- Lets a fitter read brush wear without opening a welding positioner's housing.
- Seat: a milled iron pad, 194 × 92, on top of the housing. Datum: its centre.
- Opening in the pad: 166 × 76, corners of 8 radius.
- Four M4 threads, 178 × 76 apart, 8.5 deep.
- The marks to be read lie 19 below the seat, near the front edge of the opening, and are seen at a slant from the rear.
- A turning table passes 38 above the seat.
- Hot weld spatter falls on it. The shop reaches 40 °C, and the housing warms further from 500 A of welding current.
- 300 a year.

It must be clear, survive a knock and not carry a flame when spatter lands on it. Acrylic burns and glass cracks, so I choose polycarbonate of flame class V0. A laser would char its edges, so the outline and holes are routed from sheet.

The plate is 5 mm thick and fills the pad at 194 × 92 mm, with 6 mm corners. It laps the opening by 14 mm at the ends and 8 mm along the sides. It stays flat, so it can be wiped, and stands far below the table.

Polycarbonate grows about 0.06 mm per metre and degree more than iron. Over 178 mm and 40 degrees that is 0.4 mm. The M4 screws therefore stand in 5.5 mm holes, and are only nipped, so that the plate can creep under their heads and not crack at a hole. They are fitted dry, as thread locker attacks polycarbonate.

CAD program (CadQuery, mm):

```python
"""Wear window. Its underside lies on z = 0, y points to the rear, and the centre of the pad is at (0, 195)."""

import cadquery as cq

CLEAR = {3: 3.4, 4: 4.5, 5: 5.5, 6: 6.6, 8: 9, 10: 11, 12: 13.5}
WINDOW_W, WINDOW_L, WINDOW_Y, WINDOW_T, WINDOW_INSET = 194, 92, 195, 5, 8

window = (
    cq.Workplane("XY", origin=(0, WINDOW_Y, 0))
    .box(WINDOW_W, WINDOW_L, WINDOW_T, centered=(True, True, False))
    .edges("|Z")
    .fillet(6)
    .faces(">Z")
    .workplane(centerOption="CenterOfMass")
    .rarray(WINDOW_W - 2 * WINDOW_INSET, WINDOW_L - 2 * WINDOW_INSET, 2, 2)
    .hole(CLEAR[5])
)

result = window
```
